- Bearing in the rod eye of a hydraulic cylinder on a demolition cutter.
- Pin: 40 mm, hardened steel, fixed in two 17 mm plates that stand 72 mm apart. Grease comes from a 4 mm cross hole at its mid-length.
- Rod eye: 70 mm wide, centred between the plates, with a radius of 36 mm.
- Load: 283 kN at every full stroke, always across the pin.
- Motion: the cylinder swings less than 2° per stroke.
- Dust gets in; greased daily.
- The pin's bending is critical and should be kept low.
- Quantity: 300 a year.

With under 2° of swing and 283 kN, no oil film builds up. The surface must be hard and fed with grease, which points to case-hardened 16MnCr5, turned from tube and ground.

The bush is 70 mm long, as wide as the eye, and 48 mm outside. That makes a 4 mm wall and leaves 12 mm of eye round it. It is pressed in with 0.08 mm.

The main choice is a groove 16 mm wide and 1 mm deep in the middle of the bore. It spreads grease from the pin's hole, and it moves the load outward. Each half of the load then acts 23 mm from the middle of its plate and not 27 mm. The pin's bending stress falls from 141,000 × 27/6,283 = 610 MPa to about 520 MPa.

The price is pressure: 283,000/(40 × 53) = 133 MPa on the two lands. That is acceptable for hardened steel at this motion, provided that it is greased.

CAD program (CadQuery, mm):

```python
"""Eye bush."""

import cadquery as cq

PIN_D = 40
PRESS = 0.08
BUSH_PLAY = 0.1
BORE, OUTSIDE, LENGTH = PIN_D, 48, 70
EYE_GROOVE = 16  # the wide groove keeps the load near the frame plates


def section(outside, inside):
    """Half the section of a turned piece along Z."""
    return cq.Workplane("XZ").polyline([(d / 2, z) for d, z in outside + inside[::-1]]).close()


def lead_in(d, length, by=0.5, z=0):
    """The outline of a bore with a chamfer at each mouth."""
    return [(d + 2 * by, z), (d, z + by), (d, z + length - by), (d + 2 * by, z + length)]


def bush_outlines(bore, outside, length):
    """Outside and inside, from the end that is pressed in first."""
    fit = outside + PRESS
    return [(outside - 1, 0), (fit, 2), (fit, length - 2), (outside - 1, length)], lead_in(bore + BUSH_PLAY, length)


groove = (
    cq.Workplane("XY", origin=(0, 0, (LENGTH - EYE_GROOVE) / 2))
    .circle((BORE + 2) / 2)
    .extrude(EYE_GROOVE)
)

piece = section(*bush_outlines(BORE, OUTSIDE, LENGTH)).revolve(360, (0, 0), (0, 1)).cut(groove)

result = piece
```
